This pod closes the underside of a cargo drone and carries 5 kg on a frame bonded inside it; a hard landing makes that 400 N. Measure x aft from midway between the axles and z up from the ground. The fuselage meets it at z 328, 20 mm wide at x -955, 340 mm from -430 to 100 and 190 mm at 810, where a tail cone starts. The cargo floor, 192 mm wide, has its underside at z 152. Landing legs 34 mm wide and 6.35 mm thick pass under the seam at x ±475. Tilt drives need openings from x -751 to -586, down to z 261. Fixed plywood cheeks, 139 to 142 mm from the middle, fill these to within 1 mm of their edges. Latch straps 12 mm wide hang 51 mm below the seam at x -835, -515 and 345, with locating pins beside the last pair. At x -138 a rangefinder looks down through two 13 mm lenses 18 mm apart, between screws 44 mm apart. Twenty a year, for 5 to 35 °C.

Twenty a year pays for one forming tool but not for an injection mould, so the pod is a single thermoformed ASA shell, 1.15 mm thick. The sides have 4 degrees of draft to leave the tool. The section is fuller than an ellipse, which gives the cargo floor its width low down, and the belly lies at z 117, 35 mm under that floor.

The rim stops 0.5 mm short of the seam. From the rear pins to the front latches is about 1.2 m, and ASA grows there by some 0.1 mm a kelvin, or about 1.5 mm over 15 K. The four forward latch slots are therefore 17 mm wide, which leaves 2.5 mm beside each strap. The rear ones are 13 mm, as nothing moves there. The leg notches are 39 mm wide for the same reason. The drive openings need that room at their front edge, which is 1.11 m from the pins and moves aft by about 1.4 mm at 5 °C. Cut at x -751 it would be only 1 mm from the cheek, and the skin would run 0.4 mm into it. It is therefore cut at x -753, which leaves 1.6 mm in the cold. The rear edge stays at -586, as the skin there lies some 15 mm outside the cheeks. Drive openings, slots and the four rangefinder holes are cut after forming.

The model, in build123d:

```python
"""Pod."""

import functools
import math
from bisect import bisect
from itertools import accumulate
from build123d import *

SIDES = (-1, 1)
SEAM = 328  # height of the joint between fuselage and pod
POD_SKIN = 1.15
DRAFT = 4
FULLNESS = (2.7, 3.6)  # of the section above and below the seam; 2 is an ellipse
CONE_X = 810
PANEL_GAP = 0.5
POD_RIM = SEAM - PANEL_GAP
STATIONS, OVERLAP = 44, 0.1  # sections of the loft; how far the room inside reaches past the seam
HULL = [  # x, half width, bottom, top
    (-955, 10, 316, 336), (-948, 34, 283, 352), (-925, 68, 228, 376), (-875, 104, 176, 400), (-790, 135, 139, 428), (-680, 155, 122, 457),
    (-570, 165, 118, 479), (-430, 170, 117, 496), (-300, 170, 117, 502), (100, 170, 117, 502), (250, 169, 117, 498), (350, 167, 118, 494),
    (450, 161, 127, 489), (550, 150, 153, 484), (680, 127, 208, 475), (CONE_X, 95, 272, 459), (840, 87, 287, 455)]
NOSE_X = HULL[0][0]
LATCH_X = {"front": -835, "middle": -515, "rear": 345}
LATCH_WIDTH = 12
LATCH_DROP = 51
POD_FLOAT = 2  # each way: the pod grows and shrinks about its pins, 0.1 a kelvin at the front latches
LATCH_FLOAT = {"front": POD_FLOAT, "middle": POD_FLOAT, "rear": 0}
LATCH_SLOT = {station: (LATCH_WIDTH + 1 + 2 * play, LATCH_DROP + 1) for station, play in LATCH_FLOAT.items()}
WHEELBASE = 950
AXLE_X = (-WHEELBASE / 2, WHEELBASE / 2)
LEG_WIDTH = 34
LEG_NOTCH = (LEG_WIDTH + 1 + 2 * POD_FLOAT, 12)
PIVOTS = {"front": (-720, 0, 331), "rear": (525, 0, 438)}
BAY = {"front": [(-31, -70), (-31, 30), (30, 30), (104, 8), (134, -20), (134, -70)], "rear": [(-31, -110), (-31, 30), (18, 30), (108, -18), (108, -110)]}
RANGEFINDER_X = -138
RANGEFINDER_SCREWS = 44
LENS = 13
LENS_PITCH = 18


def block(x0, x1, y0=-500, y1=500, z0=-500, z1=1000):
    return Solid.make_box(x1 - x0, y1 - y0, z1 - z0, Plane((x0, y0, z0)))


def rod(d, start, way, length):
    return Solid.make_cylinder(d / 2, length, Plane(start, z_dir=way))


def section(x, half, z0, z1, mid, fullness=FULLNESS, draft=DRAFT, side=0, wall=0.0):
    """The outline across x, widest at mid; side 1 or -1 gives only what lies above or below mid. Inside a wall the corners fill out, to keep it even."""
    edges = []
    for high, power in zip((z1 - mid, z0 - mid), fullness):
        lean = math.tan(math.radians(draft)) * abs(high)
        turns = [k * math.pi / 400 for k in range(401)]
        unit = [(math.copysign(abs(math.cos(t)) ** (2 / power), math.cos(t)), abs(math.sin(t)) ** (2 / power) if 0 < k < 400 else 0) for k, t in enumerate(turns)]
        fine = [((half - lean * v) * u, abs(high) * v) for u, v in unit]
        for k, (a, b, (u, v)) in enumerate(zip(fine[:], fine[2:], unit[1:]), 1):
            ny, nz = (b[1] - a[1]) / math.dist(a, b), (a[0] - b[0]) / math.dist(a, b)
            fill = wall * (u * ny + v * nz - 1)
            fine[k] = (fine[k][0] + fill * ny, fine[k][1] + fill * nz)
        run = [0, *accumulate(math.dist(a, b) for a, b in zip(fine, fine[1:]))]
        points = [Vector(x, y, mid + math.copysign(z, high)) for y, z in (between(fine, run, run[-1] * k / 12) for k in range(13))]
        ways = [Vector(0, -lean, way * high).normalized() * (run[-1] / 12) for way in (1, -1)]
        edges.append(Edge.make_spline(points, ways, parameters=list(range(13)), scale=False))
    return Wire([edges[side < 0], Edge.make_line((x, -half, mid), (x, half, mid))] if side else edges)


def between(rows, keys, key):
    """The row at key, on the straight line between its neighbours."""
    k = min(max(bisect(keys, key) - 1, 0), len(rows) - 2)
    share = (key - keys[k]) / (keys[k + 1] - keys[k])
    return [a + (b - a) * share for a, b in zip(rows[k], rows[k + 1])]


def even(rows, count):
    """Rows at even steps, on curves that pass through the given ones and never overshoot them."""
    steps = [math.hypot(b[0] - a[0], max(abs(v - u) for u, v in zip(a[1:4], b[1:4]))) for a, b in zip(rows, rows[1:])]
    rates = [[(v - u) / h for u, v in zip(a, b)] for a, b, h in zip(rows, rows[1:], steps)]
    slopes = [rates[0], *([2 * p * q / (p + q) if p * q > 0 else 0 for p, q in zip(a, b)] for a, b in zip(rates, rates[1:])), rates[-1]]
    out = []
    for i in range(count):
        s, k = i * sum(steps) / (count - 1), 0
        while k < len(steps) - 1 and s > steps[k]:
            s, k = s - steps[k], k + 1
        t, h = s / steps[k], steps[k]
        out.append([(1 + 2 * t) * (1 - t) ** 2 * a + t * (1 - t) ** 2 * h * p + t * t * (3 - 2 * t) * b + t * t * (t - 1) * h * q
                    for a, b, p, q in zip(rows[k], rows[k + 1], slopes[k], slopes[k + 1])])
    return out


def inset(rows, wall):
    """The rows of the room inside a wall."""
    out = []
    for k, row in enumerate(rows):
        a, b = rows[max(k - 1, 0)], rows[min(k + 1, len(rows) - 1)]
        side, bottom, top = (wall * min(math.hypot(1, (b[i] - a[i]) / (b[0] - a[0])), 3) for i in (1, 2, 3))
        out.append([row[0], row[1] - side, row[2] + bottom, row[3] - top, *row[4:]])
    return out


@functools.cache
def hull(side, wall=0.0):
    """The fuselage (side 1) or the pod (side -1) as a solid, wall inside its skin."""
    return Solid.make_loft([section(*row, SEAM - side * OVERLAP * bool(wall), side=side, wall=wall) for row in inset(even(HULL, STATIONS), wall)])


@functools.cache
def hull_row(x, wall=0.0):
    rows = inset(even(HULL, 400), wall)
    return between(rows, [row[0] for row in rows], x)


@functools.cache
def skin_point(x, y=None, z=None):
    """The point of the right-hand skin at x that has this y (on top) or this z."""
    side = -1 if z is not None and z < SEAM else 1
    edge = max(section(*hull_row(x), SEAM, side=side).edges(), key=lambda e: e.length)
    low, high = (0, 0.5) if (edge @ 0).Y > 0 else (1, 0.5)
    for _ in range(24):
        point = edge @ ((low + high) / 2)
        short = point.Y > y if z is None else side * point.Z < side * z
        low, high = ((low + high) / 2, high) if short else (low, (low + high) / 2)
    return point


def on_wall(x, z, side):
    """A frame on the skin: y outward, z up."""
    yaw = math.degrees(math.atan((skin_point(x + 4, z=z).Y - skin_point(x - 4, z=z).Y) / 8))
    return Pos(x, side * skin_point(x, z=z).Y, z) * Rot(0, 0, yaw if side > 0 else 180 - yaw)


def pod_holes():
    """For the rangefinder's two screws, and under its two lenses."""
    belly = hull_row(RANGEFINDER_X)[2]
    return [(Pos(RANGEFINDER_X + side * pitch / 2, 0, belly) * Rot(180, 0, 45), d) for pitch, d in ((RANGEFINDER_SCREWS, 3.4), (LENS_PITCH, LENS)) for side in SIDES]


def pod_bay():
    """From, to and bottom of the notch for the front tilt drives."""
    x, _, z = PIVOTS["front"]
    return x + BAY["front"][0][0] - POD_FLOAT, x + BAY["front"][-1][0], z + BAY["front"][0][1]  # in the cold the front edge moves toward the cheeks


with BuildPart() as pod:
    add(hull(-1))
    add(hull(-1, POD_SKIN) & block(NOSE_X + POD_SKIN, 900), mode=Mode.SUBTRACT)
    add(block(NOSE_X - 1, CONE_X - PANEL_GAP - POD_FLOAT / 2, z1=POD_RIM), mode=Mode.INTERSECT)
    x0, x1, bottom = pod_bay()
    add(block(x0, x1, z0=bottom), mode=Mode.SUBTRACT)
    add([block(x - LEG_NOTCH[0] / 2, x + LEG_NOTCH[0] / 2, z0=SEAM - LEG_NOTCH[1]) for x in AXLE_X], mode=Mode.SUBTRACT)
    for station, (width, depth) in LATCH_SLOT.items():
        with Locations([on_wall(LATCH_X[station], SEAM, side) for side in SIDES]):
            Box(width, 24, 2 * depth, mode=Mode.SUBTRACT)
    add([at * rod(d, (0, 0, -5), (0, 0, 1), 10) for at, d in pod_holes()], mode=Mode.SUBTRACT)

result = pod.part
```
